The roll drive at a robot's ankle needs a cover that also keeps fingers off its belt. Datum is the crossing of the roll axis (x, forward) and the pitch axis (y). The cover sits on a bracket whose top is at z = 63, with M3 threads at x = 0, y = ±16, and rolls ±25° with it. Inside, a motor pulley 29 mm across turns about y = 8, z = 42. Its belt also wraps a pulley on the roll axis, out to a radius of 25 mm. A fixed brake, 56 mm across and chamfered 1 mm at its rear edge, lies on the roll axis back to x = −79.5, and its mounting ears reach a radius of 36.3 mm. A fixed home switch, 6 mm across, lies parallel to the roll axis at y = 13, z = −31, back to x = −59.5. Its lead and the brake's leave below the brake. Outside, the arm's shin swings about the pitch axis and leaves a radius of 90 mm between y = −44 and 44. It is used indoors, two a year.

Because the shin swings about the pitch axis, a sphere round the datum keeps the same gap at every angle. Its radius of 87 mm leaves 3 mm to the shin. With a 2.5 mm wall it also clears the brake's rear edge by about 0.5 mm. Flat flanks at y = ±42 stay 2 mm inside the shin.

Behind x = −52.3 a 2 mm guard wall goes all the way round the belt; a wall on one side only would leave the belt open to fingers from below on the other. It has a radius of 37 mm round the roll axis, 0.7 mm clear of the brake's ears and 0.4 mm clear of the home switch as the cover rolls, and 18 mm round the motor pulley. A slot 6 mm wide, from x = −68 to −62, lets the leads out. The belt runs 12 mm inside the wall, and ISO 13857 asks for 10 mm behind a 6 mm slot; behind a 10 mm slot it asks for 80 mm, 68 mm more than there is.

Two 9 mm posts stand on the bracket, with M3 screw heads sunk to z = 80. The double-curved skin, guard and posts come out as one piece in sintered PA12, filled and painted; two a year would not pay for a mould.

The part in build123d (millimetres):

```python
"""Ankle dome."""

import functools
import math
from build123d import *

CLEAR = {3: 3.4, 4: 4.5, 5: 5.5, 6: 6.6, 8: 9}
HEAD_BORE = {3: 6.5, 4: 8, 5: 10, 6: 11}
COVER_WALL = 2.5
DOME_R, DOME_HALF, DOME_SCREW_Y = 87, 42, 16
GUARD_EDGE, GUARD_WALL, GUARD_R = -52.3, 2, (37, 18)  # round the roll belt: its front edge, the room for the brake and for the ankle motor's pulley
GUARD_SLOT = ((-68, -62), (-8, 30), (-45, -22))  # too narrow for a finger to reach the belt; lets out the leads of the brake and the home switch
DOME_LOBES, DOME_LOBE_D, DOME_WAIST, DOME_SLOT = (-16, 24), 22, 4, (-15, 58, 12, 5)  # the scalloped opening above each flank; the flank's slot: x, z, length, width
LUG_TOP = 60
ROLL_MOTOR = {25: (8, 42), 20: (0, 43)}  # y and z of the roll motor's axis, by the reducer's size; this ankle has size 25
BRACKET_T, DOME_SEAT = 3, 80


def polar(r, degrees):
    return r * math.cos(math.radians(degrees)), r * math.sin(math.radians(degrees))


def rod(d, start, end):
    """A cylinder from one point to another."""
    way = Vector(end) - Vector(start)
    return Solid.make_cylinder(d / 2, way.length, Plane(start, z_dir=way))


def brick(x, y, z):
    """A box between two values on each axis."""
    return Solid.make_box(*(abs(b - a) for a, b in (x, y, z)), Plane((min(x), min(y), min(z))))


def outline(points, plane=Plane.XY, r=0):
    """A polygon's face; a third number at a corner is its own radius."""
    with BuildSketch(plane) as s:
        Polygon(*[p[:2] for p in points], align=None)
        for p in points:
            if radius := (p[2] if len(p) > 2 else r):
                fillet(s.vertices().sort_by_distance(Vector(*p[:2]))[0], radius)
    return s.sketch.face()


def oblong(length, width, plane=Plane.XY, at=(0, 0), angle=0):
    with BuildSketch() as s:
        SlotOverall(length, width)
    return plane * Pos(*at) * Rot(0, 0, angle) * s.sketch.face()


def prism(face, way):
    return Solid.extrude(face, Vector(way))


def side_plane(y):
    """x and z from the datum, at that y."""
    return Plane((0, y, 0), (1, 0, 0), (0, -1, 0))


def banded(circles):
    """The face that a band encloses round (centre, radius) circles, listed anticlockwise."""
    normals = []
    for (a, ra), (b, rb) in zip(circles, circles[1:] + circles[:1]):
        normals.append(math.degrees(math.atan2((b - a).Y, (b - a).X) - math.acos((ra - rb) / (b - a).length)))
    edges = []
    for k, (centre, r) in enumerate(circles):
        start, wrap = normals[k - 1], (normals[k] - normals[k - 1]) % 360
        spots = [centre + Vector(*polar(r, start + wrap * share)) for share in (0, 0.5, 1)]
        after, after_r = circles[(k + 1) % len(circles)]
        edges += [Edge.make_three_point_arc(*spots), Edge.make_line(spots[2], after + Vector(*polar(after_r, normals[k])))]
    return Face(Wire(edges))


def along(at, way, length):
    return Vector(at) + Vector(way) * length


def cut(*tools):
    add(list(tools), mode=Mode.SUBTRACT)


def screw_hole(m, at, way, length, sink=0):
    """A clearance hole, counterbored by sink."""
    hole = rod(CLEAR[m], at, along(at, way, length))
    return hole + rod(HEAD_BORE[m], at, along(at, way, sink)) if sink else hole


DOWN = (0, 0, -1)


def belt_room(grow):
    """Round the ankle's roll belt, from the guard's edge back."""
    wheels = [(Vector(*spot), r + grow) for spot, r in zip(((0, 0), ROLL_MOTOR[25]), GUARD_R)]
    return prism(Plane.YZ.offset(GUARD_EDGE) * banded(wheels), (-40, 0, 0))


@functools.cache
def make_ankle_dome():
    """Covers the ankle's roll motor and guards its belt; it stands on the dome bracket."""
    with BuildPart() as p:
        Sphere(DOME_R, rotation=(90, 0, 0))
        Sphere(DOME_R - COVER_WALL, rotation=(90, 0, 0), mode=Mode.SUBTRACT)
        for side in (-1, 1):
            add(rod(2 * math.sqrt((DOME_R - 1) ** 2 - DOME_HALF**2), (0, side * (DOME_HALF - COVER_WALL), 0), (0, side * DOME_HALF, 0)))
        add(prism(outline([(-95, -42), (-57, -42), (-57, 15), (-22, 48), (62, 48), (62, 95), (-95, 95)], side_plane(DOME_HALF)), (0, -2 * DOME_HALF, 0)), mode=Mode.INTERSECT)
        # A whole sphere trims the guard, so that it goes all the way round.
        add((belt_room(GUARD_WALL) - belt_room(0) - brick(*GUARD_SLOT)) & Solid.make_sphere(DOME_R - 1, Plane.XZ, angle1=-90))
        x, z, length, width = DOME_SLOT
        for side in (-1, 1):
            flank = side * (DOME_HALF - COVER_WALL)
            scallop = brick(DOME_LOBES, (flank, flank - side * DOME_WAIST), (LUG_TOP, DOME_R)) + [rod(DOME_LOBE_D, (lobe, flank, LUG_TOP), (lobe, flank, DOME_R)) for lobe in DOME_LOBES]
            cut(scallop & brick((-DOME_R, DOME_R), (0, flank), (0, DOME_R)), prism(oblong(length, width, side_plane(flank), (x, z), 90), (0, side * COVER_WALL, 0)))
        for y in (-DOME_SCREW_Y, DOME_SCREW_Y):
            add(rod(9, (0, y, LUG_TOP + BRACKET_T), (0, y, DOME_R - 3.2)))
            cut(screw_hole(3, (0, y, DOME_R), DOWN, DOME_R - LUG_TOP, DOME_R - DOME_SEAT))
    return p.part


result = make_ankle_dome()
```
